- One of two blades of a small drone's rotor that turns anticlockwise, seen from above.
- Datum: the blade's pivot axis, 5.3 mm from the rotor's axis; z = 0 on top of the motor's bell.
- Pivot: a shoulder screw, 2.7 across and 3.15 long, with a head 4 across and 1.3 high. The blade swings freely on it: spinning opens it, a hand folds it.
- Duty: 5,700 rpm in hover, 8,600 at most. At most each blade gives 0.83 N of lift and takes 10 mN m.
- The rotor should be about 160 mm across, for a long hover.
- Under the tips, fixed parts reach up to z = -1.5.
- When the drone is folded, another part passes at z = 6.3 over the hub.
- Outdoors; it will strike grass.
- 240,000 a year.

At 8,600 rpm a blade of about 1.4 g, with its centre of mass 36 mm from the rotor's axis, pulls with 0.0014 x 0.036 x 900² = 41 N. On the hub's thinnest part, some 14 mm², that is only 3 MPa. Stiffness and toughness matter more, so the blade is moulded in nylon with 30 % glass.

It reaches 75 from its pivot, which makes the rotor 161 across. The chord is greatest, about 18, at 28 from the pivot, and narrows to the tip. The pitch falls from 19° there to 14° at 60. Edges are 0.7 thick over most of the length, so that the mould fills.

The root is deep and lies level with the blade's centre of mass; otherwise the pull would bend the blade up or down.

The hub is 6.4 across and 5 high. The screw's head sinks into it, with 0.08 of play beneath. That lets the tip droop about 1.1.

CAD program (CadQuery, mm):

```python
"""CCW blade."""

import cadquery as cq

HUB_D = 6.4
HUB_H = 5
BLADE = [(1.5, 2.3, -2.3, 2.5, 2, 2.7, 2.1), (5, 2.6, -2.4, 2.8, 1.7, 2.4, 1.6), (9, 4.3, -4, 3.7, 0.9, 1.9, 1), (14, 6.8, -6.6, 4.4, -0.1, 1.5, 0.7), (20, 7.6, -8.6, 4.6, -1.1, 1.3, 0.7),
         (28, 7.4, -9.4, 4.6, -1.2, 1.2, 0.7), (38, 6.8, -8.8, 4.4, -0.7, 1.2, 0.7), (49, 6, -7.2, 4.1, 0.2, 1.1, 0.7), (60, 5.1, -5.1, 3.6, 1.1, 1, 0.7), (68, 4.4, -3.3, 3.2, 1.6, 1, 0.7),
         (72.5, 3.9, -2.2, 3, 1.8, 1, 0.7), (75, 2.8, -1, 2.8, 2, 0.9, 0.7)]
BLADE_FLOAT = 0.08  # play under the screw's head: the tip droops about 1.1 of the 2.9 that it has over the fixed parts
BLADE_SCREW = dict(head=4, head_h=1.3, shoulder=2.7, shoulder_h=3.15, thread=2, thread_l=2.5)


def turned(*steps):
    """A round solid about the z axis through steps (diameter, height)."""
    profile = [(0, steps[0][1]), *((d / 2, z) for d, z in steps), (0, steps[-1][1])]
    return cq.Workplane("XZ").polyline(profile).close().revolve(360, (0, 0), (0, 1))


def blade_section(r, lead, trail, z_lead, z_trail, thick, blunt):
    """An aerofoil with a flat face, a cambered back and blunt edges."""
    edge = blunt / 2
    crest = ((lead + trail) / 2, (z_lead + z_trail) / 2 + thick - edge)
    return (
        cq.Workplane("YZ", origin=(r, 0, 0))
        .moveTo(lead, z_lead + edge)
        .threePointArc(crest, (trail, z_trail + edge))
        .lineTo(trail, z_trail - edge)
        .lineTo(lead, z_lead - edge)
        .close()
        .val()
    )


def make_ccw_blade():
    """Its pivot is the z axis and it stands on the bell at z = 0."""
    screw = BLADE_SCREW
    blade = cq.Workplane(obj=cq.Solid.makeLoft([blade_section(*row) for row in BLADE]))
    hub = turned((HUB_D - 0.06, 0), (HUB_D, sum(BLADE[0][3:5]) / 2), (HUB_D - 0.06, HUB_H - 0.3), (HUB_D - 0.6, HUB_H))
    seat = screw["shoulder_h"] - BLADE_FLOAT
    bore = turned((screw["shoulder"] + 0.2, 0), (screw["shoulder"] + 0.2, seat), (screw["head"] + 0.3, seat), (screw["head"] + 0.4, HUB_H))
    return blade.union(hub).cut(bore)


result = make_ccw_blade()
```
